- The exchangeable end of a gripper finger, which carries a rubber pad; two work against each other.
- Datum: the finger's outer face, and its end.
- The finger is 14 mm wide. Its outer face is free for 17 mm below the end; under that, the finger's arm juts outward. An M4 thread lies in its outer face, 8.5 mm below the end; the screw is an M4 × 12 cap screw with a 7 mm head.
- With the gripper shut, the outer face lies 13.6 mm from the centre plane. The pads, 1 mm thick, should then stop 0.1 mm from that plane.
- Pad: 21 × 19 mm, beyond the finger's end.
- Grip force: up to 170 N, at worst at the very tip.
- Wears and gets knocked; exchanged with one key.
- 8,000 a year.

The tip has the same section across its whole width, so I extrude that section in 6063-T6, saw off 22 mm slices, drill them, break their edges and anodise them. One profile serves both fingers. Sharp edges can cut a hand, so all outer edges have a chamfer of 0.5 mm: the profile's corners get it from the die, the sawn edges and the counterbore's mouth before anodising. The pad's seat just allows that.

The section is a hook. A 10 mm thick leg lies on the finger's outer face, and its head reaches 12.5 mm inward over the finger's end to the pad's seat. That gives 13.6 − 12.5 − 1 = 0.1 mm when shut. The step rests on the finger's end, so one screw is enough to keep the tip from turning. The seat is 22 × 20 mm, 0.5 mm larger than the pad all round, which is the room that the chamfers take. The back slopes toward the tip, to reach into narrow places.

With 170 N at the very tip, the leg sees 170 × 28.5 = 4,850 N mm at the screw. Counting only the 13 mm of width beside the counterbore, less the chamfers, that is about 23 MPa. The 4 mm counterbore sinks the screw's head.

The model, in OpenSCAD:

```openscad
/*
Fingertip, drawn with the gripper open by 1.4 mm a finger.

y = 0 is the gripper's centre plane; the finger's outer face lies at y = 15 and its end at z = 151. The tip points to +z.
*/

$fn = 96;
eps = 0.01;

CLEAR_4 = 4.5;
TIP_SEAT = 15;
TIP_Z = 134;
TIP_STEP = 151;
TIP_END = 171;
TIP_BACK = 25;
TIP_GAP = 2.5;
TIP_HALF = 11;
TIP_SCREW = (TIP_Z + TIP_STEP) / 2;
HEAD_D = 9;
HEAD_DEPTH = 4;

TIP_BREAK = 0.5;  // chamfer of all outer edges, which could cut a hand; it leaves a flat of 21 x 19 for the pad
FINGERTIP = [
    [TIP_SEAT, TIP_Z, TIP_BREAK],
    [TIP_BACK, TIP_Z, TIP_BREAK],
    [TIP_BACK, TIP_STEP + 2, TIP_BREAK],
    [7, TIP_END, TIP_BREAK],
    [TIP_GAP, TIP_END, TIP_BREAK],
    [TIP_GAP, TIP_STEP, TIP_BREAK],
    [TIP_SEAT, TIP_STEP]
];

function xy(p) = [p[0], p[1]];
function toward(a, b, d) = a + (b - a) * d / norm(b - a);

// The corners of a closed profile; a third number at a corner is its chamfer.
function chamfered(profile) = let (n = len(profile)) [
    for (i = [0 : n - 1])
        let (here = profile[i], point = xy(here))
        each len(here) > 2
            ? [for (j = [i + n - 1, i + 1]) toward(point, xy(profile[j % n]), here[2])]
            : [point]
];

// The convex part of the fingertip above and behind a corner (y, z), with its sawn edges chamfered.
module limb(corner) {
    rotate([90, 0, 90])
        hull()
            for (inset = [0, TIP_BREAK])
                linear_extrude(height = 2 * (TIP_HALF - TIP_BREAK + inset), center = true)
                    offset(delta = -inset)
                        intersection() {
                            polygon(chamfered(FINGERTIP));
                            translate(corner)
                                square([TIP_BACK, TIP_END] - corner);
                        }
}

// The screw's hole and the counterbore for its head, with z pointing out of the mouth.
module screw_hole() {
    through = TIP_BACK - TIP_SEAT;
    translate([0, 0, -through - eps])
        cylinder(d = CLEAR_4, h = through + 2 * eps);
    translate([0, 0, -HEAD_DEPTH])
        cylinder(d = HEAD_D, h = HEAD_DEPTH + eps);
    translate([0, 0, -TIP_BREAK])
        cylinder(r1 = HEAD_D / 2, r2 = HEAD_D / 2 + TIP_BREAK + eps, h = TIP_BREAK + eps);
}

difference() {
    union() {
        limb([TIP_SEAT, TIP_Z]);   // on the finger's outer face
        limb([TIP_GAP, TIP_STEP]); // over the finger's end
    }
    translate([0, TIP_BACK, TIP_SCREW])
        rotate([-90, 0, 0])
            screw_hole();
}
```
